This is the face half of a toy robot's head, which turns 45° each way on the neck. Heights are from the floor. The body's collar, 36 x 26 mm, ends at 161.6; above it stand a Ø20 neck with a 1.5 mm rubber ring in a Ø18 groove at 164, a Ø25 flange from 166.2 to 168, and a stop tongue that sweeps a 16 mm radius up to 168.9. The rear half, 86 wide and with its top at 236, meets the face on the neck's axis. It has a rebate 0.87 to 1.98 under its skin, 1.3 deep, and Ø7.4 screw tubes at 229 in the middle and at 182.6, 30.5 to each side; these two reach 10 past the joint. An eye lens of 53.8 x 29.8, corners 12.9, sits at 202, its flange 1.88 under the skin. Two lamp leads, each of two 0.9 mm wires, come up the neck. The screws are 2.3 x 8 mm, thread-forming. Loads are 90 N up, 110 N down and 1 N m; 100,000 a year.

The face has to trap the neck, align with the rear half and carry the lens. I mould it in ABS with a 1.8 mm wall, which leaves 0.08 mm for cement before the lens's flange. The window is 54 x 30 mm, 0.1 mm clear of the lens all round.

Under the chin the wall thickens into a 4 mm pad with a half-round seat of 10.2 mm radius. It squeezes the rubber ring from 1.5 to 1.2 mm and reaches 2 mm under the flange, so a 90 N lift bears on a broad ring and not on the friction joint. The space above the pad stays free for the tongue.

A lip 1.1 mm high enters the rear rebate. Three posts carry 4 mm spigots for the tubes; the lower two start 10 mm in, which keeps them short, and all are cored nearly to the wall against sink marks. A rib with two slots grips the lamp leads. The chin is cut flat to take the gate out of sight.

CAD program (CadQuery, mm):

```python
"""Head front."""

import math
import cadquery as cq

WALL = 1.8  # of the shells
RIB = 1.0  # at its tip
DRAFT = 0.8  # of the shells at their parting, degrees
RIB_DRAFT = 0.65  # of ribs, bosses and cores, degrees
LIP = (0.92, 1.78, 1.1)  # from, to under the skin, and height: the lip that aligns a seam
PLAY = 0.1  # a side, wherever mouldings slide or turn
PILOT = 1.8
POST = 5.0  # round a pilot hole
SPIGOT, SPIGOT_H = 4.0, 1.2  # on a post, in a socket of its tube
HEAD_SCREWS = [(0, 229, [90], 0), (-30.5, 182.6, [180], 10), (30.5, 182.6, [0], 10)]
EAR_Z = 194


def ear(x, radius):
    return x, EAR_Z - radius, EAR_Z + radius, radius, 2


HALF_HEAD = (  # s, lo, hi, depth, n along x; the helmet ridge stands at 22.6
    (0, 159.6, 236, 35, 2.5), (9, 159.7, 235.4, 34.5, 2.5), (16, 160.1, 234.1, 33.3, 2.45), (20.5, 161.1, 232.8, 32.1, 2.45),
    (22.6, 161.9, 234.3, 31.4, 2.43), (27, 164.1, 231.9, 29.4, 2.35), (32.5, 168.4, 226.9, 25.8, 2.25),
    (35.8, 172.1, 221.2, 22.4, 2.1),
    ear(38.2, 19), ear(40.8, 12.2), ear(41.1, 9.4), ear(42.3, 6.4), ear(42.9, 2.5))
EAR_CREASES = (38.2, 40.8, 41.1)
HEAD = [*((-s, *row) for s, *row in HALF_HEAD[:0:-1]), *HALF_HEAD]
COLLAR_Z = 161.6
COLLAR_W = 36
CHIN_Z = 161.2
RING_GLAND = 1.2
NECK_RING = 18
NECK_FLANGE, NECK_FLANGE_Z = 25, 166.2  # its underside
VISOR = (54, 30, 13)
VISOR_Z = 202
CLIP_SLOT = [(1.3, -0.1), (0.9, 0.8), (0.8, 3)]  # half width and depth of a slot that pinches the two wires of a lead
HEAD_CLIP = (0, 26, 179)
HEAD_SLOTS = (-2, 2)


def tan(degrees):
    return math.tan(math.radians(degrees))


def polar(radius, degrees):
    return radius * math.cos(math.radians(degrees)), radius * math.sin(math.radians(degrees))


def pairwise(items):
    return list(zip(items, items[1:]))


def inward(line, way):
    """For each point (across, along) of an outline, the move that takes it 1 into the body. way: the side on which the outside lies."""
    normals = [cq.Vector(0, -1), *(cq.Vector(b[1] - a[1], a[0] - b[0]).normalized() * way for a, b in pairwise(line)), cq.Vector(0, 1)]
    return [(a + b) * (-1 / (1 + a.dot(b))) for a, b in pairwise(normals)]


def sunk(wall):
    """The rows (s, lo, hi, depth, n, dip, skew) of the surface that lies wall under the head's skin."""
    moved = []
    for column, way in ((1, -1), (2, 1), (3, 1)):
        line = [(row[column], row[0]) for row in HEAD]
        moved.append([cq.Vector(*p) + move * wall for p, move in zip(line, inward(line, way))])
    return [((a.y + b.y) / 2, a.x, b.x, c.x, row[4], (a.y + b.y) / 2 - c.y, (b.y - a.y) / 2) for row, a, b, c in zip(HEAD, *moved)]


def filled(rows):
    """More rows, on curves that pass through the given ones and never overshoot them."""
    if len(rows) == 2:
        return list(rows)
    steps = [math.hypot(b[0] - a[0], max(abs(v - u) for u, v in zip(a[1:4], b[1:4]))) for a, b in pairwise(rows)]
    rates = [[(v - u) / h for u, v in zip(a, b)] for (a, b), h in zip(pairwise(rows), steps)]
    slopes = [rates[0], *([2 * p * q / (p + q) if p * q > 0 else 0 for p, q in zip(a, b)] for a, b in pairwise(rates)), rates[-1]]

    def between(k, t):
        return tuple((1 + 2 * t) * (1 - t) ** 2 * a + t * t * (3 - 2 * t) * b + t * (1 - t) * steps[k] * ((1 - t) * p - t * q)
                     for a, b, p, q in zip(rows[k], rows[k + 1], slopes[k], slopes[k + 1]))

    return [*(between(k, t / 3) for k in range(len(steps)) for t in range(3)), rows[-1]]


def arch(n, count=16):
    """Evenly spaced points (across, height) of half a unit superellipse, and their spacing."""
    fine = [(math.copysign(abs(c) ** (2 / n), c), abs(s) ** (2 / n)) for c, s in (polar(1, k / 2) for k in range(361))]
    run = [0]
    for a, b in pairwise(fine):
        run.append(run[-1] + math.dist(a, b))
    step, points = run[-1] / count, []
    for k in range(1, count):
        i = next(i for i, s in enumerate(run) if s > k * step)
        t = (k * step - run[i - 1]) / (run[i] - run[i - 1])
        points.append(tuple(a + (b - a) * t for a, b in zip(fine[i - 1], fine[i])))
    return [(1, 0), *points, (-1, 0)], step


def section(row, lo_in, hi_in):
    """The front half of a row's outline. Its ends lean into the body by the draft."""
    s, lo, hi, depth, n, dip, skew = row
    points, step = arch(n)
    lean = depth * tan(DRAFT)

    def point(c, r):
        a, b = cq.Vector(lo, s - skew) + lo_in * (lean * r), cq.Vector(hi, s + skew) + hi_in * (lean * r)
        across = EAR_Z + abs(c) * ((b if c > 0 else a).x - EAR_Z)
        along = (a.y * (1 - c) + b.y * (1 + c)) / 2 - dip * r * r
        return cq.Vector(along, depth * r, across)

    ways = [(point(c, 0.001) - point(c, 0)) * (1000 * c * step) for c in (1, -1)]
    return cq.Edge.makeSpline([point(c, r) for c, r in points], tangents=ways, parameters=[float(k) for k in range(len(points))], scale=False)


def flat_face(*edges):
    return cq.Face.makeFromWires(cq.Wire.assembleEdges(edges))


def chord(curve):
    return cq.Edge.makeLine(curve.startPoint(), curve.endPoint())


def rim(skin, p, q):
    """The edge of a skin that runs from p to q."""
    ends = [cq.Vertex.makeVertex(*v.toTuple()) for v in (p, q)]
    return min(skin.Edges(), key=lambda edge: sum(edge.distance(end) for end in ends))


def half(wall=0):
    """The solid front half of the head; with wall, what lies that far under its skin."""
    rows = sunk(wall)
    marks = [0, *(k for k, row in enumerate(HEAD) if abs(row[0]) in EAR_CREASES), len(rows) - 1]
    stretches = [filled(rows[a:b + 1]) for a, b in pairwise(marks)]
    rows = [rows[0], *(row for stretch in stretches for row in stretch[1:])]
    lo = [(row[1], row[0] - row[6]) for row in rows]
    hi = [(row[2], row[0] + row[6]) for row in rows]
    curves = [section(*place) for place in zip(rows, inward(lo, -1), inward(hi, 1))]
    faces = [flat_face(curve, chord(curve)) for curve in (curves[0], curves[-1])]
    start = 0
    for stretch in stretches:
        end = start + len(stretch) - 1
        wires = [cq.Wire.assembleEdges([curve]) for curve in curves[start:end + 1]]
        skin = max(cq.Solid.makeLoft(wires).Faces(), key=lambda face: len(face.Edges()))  # the ends have fewer edges
        a, b = curves[start], curves[end]
        faces += [skin, flat_face(rim(skin, a.startPoint(), b.startPoint()), chord(a), rim(skin, a.endPoint(), b.endPoint()), chord(b))]
        start = end
    return cq.Solid.makeSolid(cq.Shell.makeShell(faces)).clean()


def facing(x, z, y=0, x_dir=(1, 0, 0)):
    """A plane that looks from the parting into the shell."""
    return cq.Plane((x, y, z), x_dir, (0, 1, 0))


def turned(profile, at):
    """A profile (radius, height), run in to the axis at both ends and revolved about the plane's normal."""
    points = [(0, profile[0][1]), *profile, (0, profile[-1][1])]
    return cq.Workplane(cq.Plane(at.origin, at.xDir, at.yDir * -1)).polyline(points).close().revolve(360, (0, 0), (0, 1))


def cone(at, d, length):
    """A round boss or core, d across on the plane, that grows along its normal."""
    return turned([(d / 2, 0), (d / 2 + length * tan(RIB_DRAFT), length)], at)


def block(at, w, h, length):
    """A rib or core, w x h on the plane, that grows along its normal."""
    grow = length * tan(RIB_DRAFT)
    far = cq.Plane(at.origin + at.zDir * length, at.xDir, at.zDir * -1)
    return cq.Workplane(far).rect(w + 2 * grow, h + 2 * grow).extrude(length, taper=RIB_DRAFT)


def spigot(at):
    """On top of a post whose plane looks toward its root."""
    return turned([(SPIGOT / 2 - 0.3, -SPIGOT_H), (SPIGOT / 2, 0.3 - SPIGOT_H), (SPIGOT / 2, 0.5)], at)


def pilot(at, depth, top=-SPIGOT_H):
    r = PILOT / 2 + 0.04
    return turned([(r + 0.3, top), (r, top + 0.3), (r - (depth - top) * tan(RIB_DRAFT), depth)], at)


def wire_clip(tip, slots):
    """A rib on a front shell's wall, with a slot for each lead."""
    x, y, z = tip
    clip = block(facing(x, z, y), slots[-1] - slots[0] + 5.4, RIB + 0.3, 9)
    outline = [*CLIP_SLOT, *((-dx, depth) for dx, depth in reversed(CLIP_SLOT))]
    for slot in slots:
        clip = clip.cut(cq.Workplane("XY", origin=(x + slot, y, z - 2)).polyline(outline).close().extrude(4))
    return clip


def reach_of(solid, x, z):
    """How far forward a solid reaches at x, z."""
    line = cq.Edge.makeLine(cq.Vector(x, -1, z), cq.Vector(x, 60, z))
    return max(vertex.Y for vertex in line.intersect(solid).Vertices())


def seam_band():
    """The lip of a front shell."""
    outer, inner, height = LIP
    outline = lambda wall: cq.Workplane(obj=half(wall)).faces("<Y").val().outerWire()
    return cq.Workplane(obj=cq.Solid.extrudeLinear(outline(outer), [outline(inner)], cq.Vector(0, -height, 0)))


def collar_channel(grow=0):
    """The collar runs up into the head's underside."""
    return block(facing(0, COLLAR_Z + 3 * PLAY - 3, -1), COLLAR_W + 1.6 + 2 * grow, 6 + 2 * grow, 30)


pad_top = NECK_FLANGE_Z - 3 * PLAY
inside = half(WALL)
room = cq.Workplane(obj=inside)

# posts for the screws' threads, with their webs
post_depth = max(row[3] for row in HEAD) + 2
for x, z, ways, ahead in HEAD_SCREWS:
    room = room.cut(cone(facing(x, z, ahead), POST, post_depth + ahead))
    for way in ways:
        (dx, dz), reach = polar(1, way), 14
        web = facing(x + dx * reach / 2, z + dz * reach / 2, 2 + ahead, (dx, 0, dz))
        room = room.cut(block(web, reach, RIB, post_depth))

room = (
    room.cut(collar_channel(WALL))
    .cut(block(facing(0, pad_top - 3, -1), NECK_FLANGE + 5, 6, 30))  # pad for the neck's seat
    .cut(wire_clip(HEAD_CLIP, HEAD_SLOTS))
)

shell = cq.Workplane(obj=half()).cut(room)

collar_gap = cq.Workplane("XY", origin=(0, 0, COLLAR_Z - 3)).circle((COLLAR_W + 4) / 2).extrude(8)
shell = shell.union(seam_band().cut(collar_gap))
for x, z, _, ahead in HEAD_SCREWS:
    shell = shell.union(spigot(facing(x, z, ahead)))

visor_w, visor_h, visor_r = VISOR
window = cq.Workplane("XY", origin=(0, 24, VISOR_Z)).box(visor_w, 32, visor_h).edges("|Y").fillet(visor_r)

seat_r = NECK_RING / 2 + RING_GLAND
neck_seat = (
    cq.Workplane("XZ")
    .polyline([(0, COLLAR_Z - 1), (seat_r, COLLAR_Z - 1), (seat_r, pad_top - 0.3), (seat_r + 0.8, pad_top + 0.5), (0, pad_top + 0.5)])
    .close()
    .revolve(360, (0, 0), (0, 1))
)

shell = (
    shell.cut(window)
    .cut(block(facing(0, CHIN_Z - 3, -1), 2 * COLLAR_W, 6, 30))  # flat for the gate
    .cut(collar_channel())
    .cut(neck_seat)
)

# pilot holes that core each post down to the wall
for x, z, _, ahead in HEAD_SCREWS:
    shell = shell.cut(pilot(facing(x, z, ahead), reach_of(inside, x, z) - ahead - 0.2))

result = shell
```
